In a spray pump without a shaft seal, this wall keeps pesticide and liquid fertiliser away from the motor while magnets turn the impeller through it. Depths count from the clamped joint: on the dry side an outer magnet ring of 25.4 mm bore spins from 1.5 mm out, with its floor at 21 mm; inside, the impeller's magnet, 20 mm across, turns between 1.5 and 11.5 mm out on a fixed 4 mm spindle that ends at 18 mm. On the wet side the pump body's mouth narrows from 40.66 to 38.88 mm over 2.5 mm, continues at 38.8 mm to 6 mm deep and then at 36 mm, and an O-ring of 35 × 2 mm has to seal there. The impeller's disc, 33 mm across, spins with its back 8 mm deep. Pressure stays below 4 bar; 40,000 a year.

Only 2.7 mm separates the two magnets, so the wall must be thin, and it mustn't conduct or eddy currents would brake the drive. PPS with 40 % glass meets both needs, resists the liquids and hardly swells.

The cup's wall is about 1.4 mm thick, with at least 0.5 mm of running gap inside and 0.6 mm outside. Its floor is flat and so the more highly stressed part: at 2 mm thick it sees about 0.75 × 0.4 × (10.5 / 2)² = 8 MPa at 4 bar. A post on the floor holds the spindle in a socket 6 mm deep. With its draft the socket is 0.04 to 0.16 mm wider than the spindle, so the spindle is glued in.

The flange's rim is a cone that matches the mouth and centres the can. Behind it a skirt 35.6 mm across carries the O-ring and squeezes its 2 mm cord to 1.6 mm.

The moulding is gated in the middle of the floor. The melt then spreads evenly down the cup and leaves no weld line to leak.

The model, in CadQuery:

```python
"""Pump can. The closed barrier between the liquid and the driving magnets. The clamped joint is at z = 80; z runs out to the dry side."""

import cadquery as cq

PUMP_SEAM = 80

can = (
    cq.Workplane("XZ")
    .polyline([(0, 100), (11.8, 100), (12.05, PUMP_SEAM), (20.25, PUMP_SEAM), (19.36, 77.5), (17.82, 77.5), (17.76, 73), (15.8, 73), (15.7, 77.5),
               (10.7, 77.5), (10.45, 98), (4, 98), (3.9, 92), (2.08, 92), (2.02, 98), (0, 98)])
    .close()
    .revolve(360, (0, 0, 0), (0, 1, 0))
    .faces(">Z").edges().fillet(1)
)

result = can
```
